A ring round a boat's propeller needs something to hold it to the motor pod. That is this part.

Take the pod's flat end face, 48 mm across, as zero. On it stand a pilot, 22 mm across and 8 high, and three M4 threads on a 35 mm circle. The propeller's hub begins at 11 and turns. The ring has an inside diameter of 124 mm and a 3 mm wall, and takes three M3 screws from outside, 4 mm from zero.

The propeller's stream passes through this part, so block little of it. Ashore, the ring carries up to 100 N of the boat. A knock of 250 N on its front edge, along the shaft, must leave no set. A stone at 800 N may bend the part, which is then replaced, so keep it cheap. It works in fresh water; 240 a year.

A flat plate does this, and is cheap to replace: laser-cut from 8 mm 5052-H32, then drilled, tapped, tumbled and anodised. The thickness matches the pilot's height and leaves 3 mm to the turning hub.

The middle is a 48 mm disc with a 22.3 mm hole. Three countersunk holes keep the M4 heads flush, clear of the hub, and lie between the arms.

Three arms 6 mm wide reach to 0.15 mm from the ring. They block about 7% of the stream's area. The 8 mm lies along the shaft, the way that knocks come. If one arm takes all of the 250 N, it sees 250 x 36.5 mm / 64 mm³ = 143 MPa near its root, under the 160 MPa yield. At 800 N the arms bend, as allowed. Radii of 3 mm ease the roots. Each tip has an M3 thread 9 mm deep along the arm.

The part in FreeCAD (millimetres):

```python
"""Guard spider."""

import math
import FreeCAD as App
import Part
from FreeCAD import Vector

TAIL_END = 80
NECK_R = 24
PILOT_D = 22
SPIDER_SCREW_R = 17.5
SPIDER_T, ARM_W = 8, 6
RING_R = 65
RING_WALL = 3

Z = Vector(0, 0, 1)


def polar(r, angle):
    return r * math.cos(math.radians(angle)), r * math.sin(math.radians(angle))


SPIDER_HOLES = [polar(SPIDER_SCREW_R, 60 + 120 * k) for k in range(3)]
RING_SCREWS = [
    App.Placement(Vector(0, 0, 0), App.Rotation(Z, 120 * k))
    * App.Placement(Vector(RING_R, 0, TAIL_END + SPIDER_T / 2), App.Rotation(Vector(0, 1, 0), 90))
    for k in range(3)
]
PITCHES = {3: 0.5, 4: 0.7, 5: 0.8, 6: 1, 8: 1.25}


def tapped(d, thread):
    """A blind tapped hole below z = 0: the thread, three pitches of core hole and the drill's point."""
    core, depth = (d - PITCHES[d]) / 2, thread + 3 * PITCHES[d]
    hole = Part.makeCylinder(d / 2, thread, Vector(0, 0, 0), -Z)
    drill = Part.makeCylinder(core, depth, Vector(0, 0, 0), -Z)
    point = Part.makeCone(core, 0, core * math.tan(math.radians(31)), Vector(0, 0, -depth), -Z)
    return hole.multiFuse([drill, point]).removeSplitter()


# Hub and arms, with the arms trimmed to fit inside the ring
arm = Part.makeBox(RING_R, ARM_W, SPIDER_T, Vector(0, -ARM_W / 2, 0))
arms = [arm.rotated(Vector(0, 0, 0), Z, 120 * k) for k in range(3)]
spider = Part.makeCylinder(NECK_R, SPIDER_T).multiFuse(arms)
# The seam of the trimming cylinder lies between two arms
inside = Part.makeCylinder(RING_R - RING_WALL - 0.15, SPIDER_T).rotated(Vector(0, 0, 0), Z, 60)
spider = spider.common(inside).removeSplitter()

# Upright edges where the arms meet the hub
corners = [
    e for e in spider.Edges
    if e.BoundBox.ZLength > SPIDER_T / 2 and math.hypot(e.CenterOfMass.x, e.CenterOfMass.y) < NECK_R + 1
]
spider = spider.makeFillet(3, corners)
spider = spider.cut(Part.makeCylinder(PILOT_D / 2 + 0.15, SPIDER_T))

# Countersunk screw holes
for x, y in SPIDER_HOLES:
    sink = (9 - 4.5) / 2
    spider = spider.cut(Part.makeCylinder(4.5 / 2, SPIDER_T, Vector(x, y, 0)))
    spider = spider.cut(Part.makeCone(4.5 / 2, 9 / 2, sink, Vector(x, y, SPIDER_T - sink)))

# Tapped holes in the ends of the arms
for place in RING_SCREWS:
    position = App.Placement(Vector(0, 0, -TAIL_END), App.Rotation()) * place * App.Placement(Vector(0, 0, -RING_WALL), App.Rotation())
    spider = spider.cut(tapped(3, 9).transformed(position.toMatrix()))

result = spider
Part.show(result)
```
